Where a Roots blower's drive shaft leaves its oil cover, the lip seal needs a hard running surface that can be replaced without changing the shaft. That is this sleeve's job, once per blower, 400 a year.

Measure z from the oil slinger's outer face toward the pulley.

- Shaft: 39.98 mm, tapering down from z 70.8. The sleeve slides on by hand.
- Ends: slinger at z 0, pulley hub at z 76.85. The shaft's end bolt clamps the sleeve between them with about 25 kN (60 N·m on M12).
- Lip seal: 50 × 72 × 8 mm, between z 25 and 33. It sits in the cover, which is pushed on over the sleeve from the pulley side.
- Cover: 53 mm exit hole just beyond the seal.

The shaft turns at up to 2000 rpm. Oil splashes on the slinger side, and none may escape, either past the lip or along the shaft.

Oil has two ways out here, over the sleeve and under it, and the sleeve must close both.

- **Over it:** the lip runs on a ground 50 mm land. 100Cr6 takes induction hardening to 60 HRC, and only the lip's track needs it, 0.9 mm deep. At the pulley end the land slopes down to 46.4 mm over 4 mm, so the seal's lip is spread gently as the cover goes on.
- **Under it:** a groove in the bore holds a 40 × 2 mm O-ring. It is 1.6 mm deep and squeezes the ring by a fifth. Its middle lies 14 mm from the pulley end, so the ring sits on the full shaft diameter, about 7 mm short of the taper. The wall there is 3.4 mm, well away from the lip's track.

The sleeve is turned from tube, and both ends are ground because they pass on the clamping force. The smallest section is the sloped end: 25,000 N / 434 mm² = 58 MPa.

The model, in CadQuery:

```python
"""Wear sleeve."""

import cadquery as cq

CASING_L = 240
PLATE_H = 80
SEAL = (50, 72, 8)
BEARING_D = 40
CARRIER_T = 7
PROUD = 0.15  # how far the shaft's bearing stands out of its housing
PULLEY_X = 310
O_GROOVE_D = 43.2
O_GROOVE_W = 2.7
O_GROOVE_BACK = 14
SLINGER_T = 2
SPACER_L = 24  # spacer between the shaft's bearing and the slinger
SLEEVE_LEAD_D, SLEEVE_LEAD_L = 46.4, 4  # DIN 3760 lead-in for the lip
FACE_X = CASING_L / 2
ROLLER_X = FACE_X + PLATE_H + CARRIER_T + PROUD  # where the bearings end
WEAR_X = ROLLER_X + SPACER_L + SLINGER_T
WEAR_L = PULLEY_X - WEAR_X


def turned(*corners):
    """A section of (radius, height) corners, revolved about z."""
    return cq.Workplane("XZ").polyline(corners).close().revolve(360, (0, 0, 0), (0, 1, 0))


def land(length):
    """Corners of the lead-in at the outer end of a lip's land."""
    return [(SEAL[0] / 2, length - SLEEVE_LEAD_L), (SLEEVE_LEAD_D / 2, length)]


sleeve = turned((BEARING_D / 2, 0), (SEAL[0] / 2, 0), *land(WEAR_L), (BEARING_D / 2, WEAR_L))
groove = (
    cq.Workplane("XY", origin=(0, 0, WEAR_L - O_GROOVE_BACK))
    .circle(O_GROOVE_D / 2)
    .extrude(O_GROOVE_W / 2, both=True)
)

result = sleeve.cut(groove)
```
